Two of these connect the metal shell of an RJ45 plug to the zinc housing round it, one on each side of the port. Take the datum where the spring's root meets the port: x runs toward the port's mouth, z from the housing's wall toward the plug, mm.

The root sits in a pocket on the wall, z 0, from x -2.3 to 0. The pocket is 3.8 wide at its rear end and 3.76 at x 0, and the spring is pushed in from the rear. From x 0 a groove, 2.85 wide there and 3.0 at its end, runs to the mouth at x 8.5, its wall falling away to z -0.09 there. The plug enters from the mouth; its flank is at z 0.62 when centred and can shift by 0.11 either way. It must not catch the spring's end. 750 matings, indoors. 2,000,000 a year.

A plug that slides past 750 times calls for a thin leaf of hard stainless steel, type 301, 0.15 mm thick, blanked and bent in a progressive die and then tumbled.

The leaf rises at 8 degrees from its root to a crest about 0.8 mm off the wall. A centred plug stands at 0.62, so it presses the crest back by 0.2; shifted fully away, it still presses it by 0.08. Past the crest the leaf turns back toward the wall at 15 degrees, and its rounded end lies against the groove's wall, where the plug's front can't hook it. The leaf is 2.6 wide and clears the groove by at least 0.12 a side.

The root widens toward its rear end to 3.88 mm, so it bites 0.04 into each side of the pocket there. At its front it is 3.6 wide and enters freely.

The part in FreeCAD (millimetres):

```python
"""Shield spring. Its root lies on z = 0 at x < 0, and the leaf runs along +x."""

import math

import FreeCAD as App
import Part
from FreeCAD import Vector

PLAY = 0.1
BITE = 0.04  # of a stamping's edge into the wall of its seat
LEAF_T, LEAF_W, LEAF_R, LEAF_IN, LEAF_OUT = 0.15, 2.6, 1, 8, 23
LEAF_RUN, LEAF_TIP = 4.6, 2.8
ROOT_W, ROOT_L, NECK_L = 3.8, 2.3, 0.4  # wedged in a pocket of the side wall


def normal(heading):
    """The direction to the left of a heading, in the side view."""
    angle = math.radians(heading)
    return Vector(-math.sin(angle), 0, math.cos(angle))


def bent_strip(start, heading, runs, bends, radius, thickness):
    """The side view of a strip: straight runs along its middle, and between them bends to the left."""
    point = start
    spots = []  # the ends of the runs and the middles of the bends, each with its normal
    for length, bend in zip(runs, (*bends, 0)):
        up = normal(heading)
        end = point + Vector(up.z, 0, -up.x) * length
        spots += [(point, up), (end, up)]
        if bend:
            reach = math.copysign(radius + thickness / 2, bend)
            centre = end + up * reach
            halfway = normal(heading + bend / 2)
            spots.append((centre - halfway * reach, halfway))
            heading += bend
            point = centre - normal(heading) * reach

    left = [spot + up * (thickness / 2) for spot, up in spots]
    right = [spot - up * (thickness / 2) for spot, up in spots]
    side = []
    for rim, following in ((right, left[-1]), (left[::-1], right[0])):
        side.append(Part.LineSegment(rim[0], rim[1]).toShape())
        for i in range(1, len(rim) - 1, 3):
            side.append(Part.Arc(rim[i], rim[i + 1], rim[i + 2]).toShape())
            side.append(Part.LineSegment(rim[i + 2], rim[i + 3]).toShape())
        side.append(Part.LineSegment(rim[-1], following).toShape())
    return Part.Face(Part.Wire(side))


strip = bent_strip(
    Vector(-ROOT_L, -ROOT_W, LEAF_T / 2),
    0,
    (ROOT_L + NECK_L, LEAF_RUN, LEAF_TIP),
    (LEAF_IN, -LEAF_OUT),
    LEAF_R,
    LEAF_T,
).extrude(Vector(0, 2 * ROOT_W, 0))
tip = max(vertex.X for vertex in strip.Vertexes) - LEAF_T / 4

# the root widens to a barb at its end
outline = [
    Vector(tip - LEAF_W / 2, -LEAF_W / 2, -LEAF_W),
    Vector(0, -LEAF_W / 2, -LEAF_W),
    Vector(0, -(ROOT_W / 2 - PLAY), -LEAF_W),
    Vector(-ROOT_L, -(ROOT_W / 2 + BITE), -LEAF_W),
    Vector(-ROOT_L, ROOT_W / 2 + BITE, -LEAF_W),
    Vector(0, ROOT_W / 2 - PLAY, -LEAF_W),
    Vector(0, LEAF_W / 2, -LEAF_W),
    Vector(tip - LEAF_W / 2, LEAF_W / 2, -LEAF_W),
]
tip_arc = Part.Arc(outline[-1], Vector(tip, 0, -LEAF_W), outline[0]).toShape()
blank = Part.Face(Part.Wire(Part.makePolygon(outline).Edges + [tip_arc])).extrude(Vector(0, 0, 2 * LEAF_W))

result = strip.common(blank)
Part.show(result)
```
